This is the lid of a steel lunch box, held down by a wire hook at the middle of each short end. Heights are from the tub's flange, lengths from the centre of the box.

Each hook is 25 mm wide and pulls down with about 140 N. It fits over a rounded top of 3 mm radius, centred 80.0 mm out at z = 5.5. Inside that top its crossbar comes down to z = 4.0.

A soft seal clips 0.9 mm over the lid's outer edge, which must measure 167.8 x 126.8 mm with its underside at z = 3.0. The back of the seal, 3.1 mm wide in place, stands inside the lid up to z = 7.9. It presses lightly on a wall that measures 155.2 x 114.2 mm, and wants over 1 mm of free room on its outer side.

The long sides have no hook, yet the seal must stay pressed there. Everything must be open to a brush once the seal is off. Keep it under 130 g. Yearly need: 100,000.

The seal must stay pressed on sides that no hook reaches, so the lid needs a stiff frame at its edge. I give it a hollow ridge all round, 6 mm wide and rounded to the hook's 3 mm radius. The field lies 6 mm below the ridge's top, at z = 2.5, which leaves 1.5 mm under the hook's crossbar.

Pressed from 0.61 mm 304 sheet, it weighs about 117 g; 0.8 mm would come to about 153 g. The field is drawn first, then a restrike forms the ridge, the edge and a shallow panel. The panel is 100 x 64 mm and 1 mm high, with a gentle 12° slope.

The edge turns outward rather than in, and stands 0.9 mm beyond the ridge for the seal to grip. The underside is then an open channel 4.8 mm wide, with no undercut for the press or the brush. The seal's back takes 3.1 mm of it, and the rest is room to bulge.

The part in FreeCAD (millimetres):

```python
"""Lid. Ridge, sunken field and raised panel; with flat_edge, as it is before trimming.

Heights are from the tub's underside, 52.5 mm below its flange. RIDGE and EDGE are
(distance out from the tub's outer wall, height); that wall measures LENGTH x WIDTH.
"""

import math

import FreeCAD as App
import Part
from FreeCAD import Vector

SHEET = 0.61
LENGTH = 159
WIDTH = 118
CORNER_R = 27
RIDGE, RIDGE_R = Vector(0.5, 58, 0), 3
FIELD_Z, FIELD_R = 55, 1.5
PANEL_L, PANEL_W, PANEL_R = 100, 64, 8
PANEL_RISE, PANEL_SLOPE, PANEL_BLEND = 1, 12, 5
EDGE, EDGE_R = Vector(4.4, 55.5, 0), 0.8  # edge turned outward into the seal's groove, so that the ridge is open for washing


def plan(out):
    """Length, width and corner radius at a distance out from the wall."""
    return LENGTH + 2 * out, WIDTH + 2 * out, CORNER_R + out


def rounded_rect(z, length, width, radius):
    """Rectangle with rounded corners at height z."""
    x = length / 2 - radius
    y = width / 2 - radius
    corners = [Vector(-x, -y, z), Vector(x, -y, z), Vector(x, y, z), Vector(-x, y, z)]
    return Part.makePolygon(corners + corners[:1]).makeOffset2D(radius)


def point(out, z):
    """Point of the ridge's section."""
    return Vector(LENGTH / 2 + out, 0, z)


def line(start, end):
    """Straight edge of the section, between two (out, z) pairs."""
    return Part.LineSegment(point(*start), point(*end)).toShape()


def arc(out, z, radius, start, end):
    """Arc of the section about (out, z), between two angles in degrees."""
    angles = [math.radians(a) for a in (start, (start + end) / 2, end)]
    return Part.Arc(
        *[point(out + radius * math.cos(a), z + radius * math.sin(a)) for a in angles]
    ).toShape()


flat_edge = 0

field = RIDGE.x - RIDGE_R - FIELD_R
foot_z = FIELD_Z + FIELD_R
foot_r = FIELD_R + SHEET
heel_x = RIDGE.x + RIDGE_R + EDGE_R
heel_z = EDGE.y + EDGE_R + SHEET
inner_r = RIDGE_R - SHEET
edge_x = EDGE.x + flat_edge

# section of the ridge: up its underside, round the edge and back over the top
section = Part.Wire([
    arc(field, foot_z, foot_r, -90, 0),
    line((field + foot_r, foot_z), (RIDGE.x - inner_r, RIDGE.y)),
    arc(RIDGE.x, RIDGE.y, inner_r, 180, 0),
    line((RIDGE.x + inner_r, RIDGE.y), (RIDGE.x + inner_r, heel_z)),
    arc(heel_x, heel_z, EDGE_R + SHEET, 180, 270),
    line((heel_x, EDGE.y), (edge_x, EDGE.y)),
    line((edge_x, EDGE.y), (edge_x, EDGE.y + SHEET)),
    line((edge_x, EDGE.y + SHEET), (heel_x, EDGE.y + SHEET)),
    arc(heel_x, heel_z, EDGE_R, 270, 180),
    line((RIDGE.x + RIDGE_R, heel_z), (RIDGE.x + RIDGE_R, RIDGE.y)),
    arc(RIDGE.x, RIDGE.y, RIDGE_R, 0, 180),
    line((RIDGE.x - RIDGE_R, RIDGE.y), (RIDGE.x - RIDGE_R, foot_z)),
    arc(field, foot_z, FIELD_R, 0, -90),
    line((field, FIELD_Z), (field, FIELD_Z - SHEET)),
])
rim = rounded_rect(0, *plan(0)).makePipeShell([section], True, False, 1)

floor = Part.Face(rounded_rect(FIELD_Z, *plan(field))).extrude(Vector(0, 0, -SHEET))

inset = PANEL_RISE / math.tan(math.radians(PANEL_SLOPE))
panel = Part.makeLoft(
    [
        rounded_rect(FIELD_Z, PANEL_L, PANEL_W, PANEL_R),
        rounded_rect(
            FIELD_Z + PANEL_RISE, PANEL_L - 2 * inset, PANEL_W - 2 * inset, PANEL_R - inset
        ),
    ],
    True,
    True,
)

lid = rim.fuse(floor).fuse(panel).cut(panel.translated(Vector(0, 0, -SHEET))).removeSplitter()

# level edges around the panel, above and below
panel_edges = [
    e
    for e in lid.Edges
    if abs(e.CenterOfMass.x) < PANEL_L / 2 + SHEET
    and abs(e.CenterOfMass.y) < PANEL_W / 2 + SHEET
    and e.BoundBox.ZLength < PANEL_RISE / 2
]
lid = lid.makeFillet(PANEL_BLEND, panel_edges)

result = lid
Part.show(result)
```
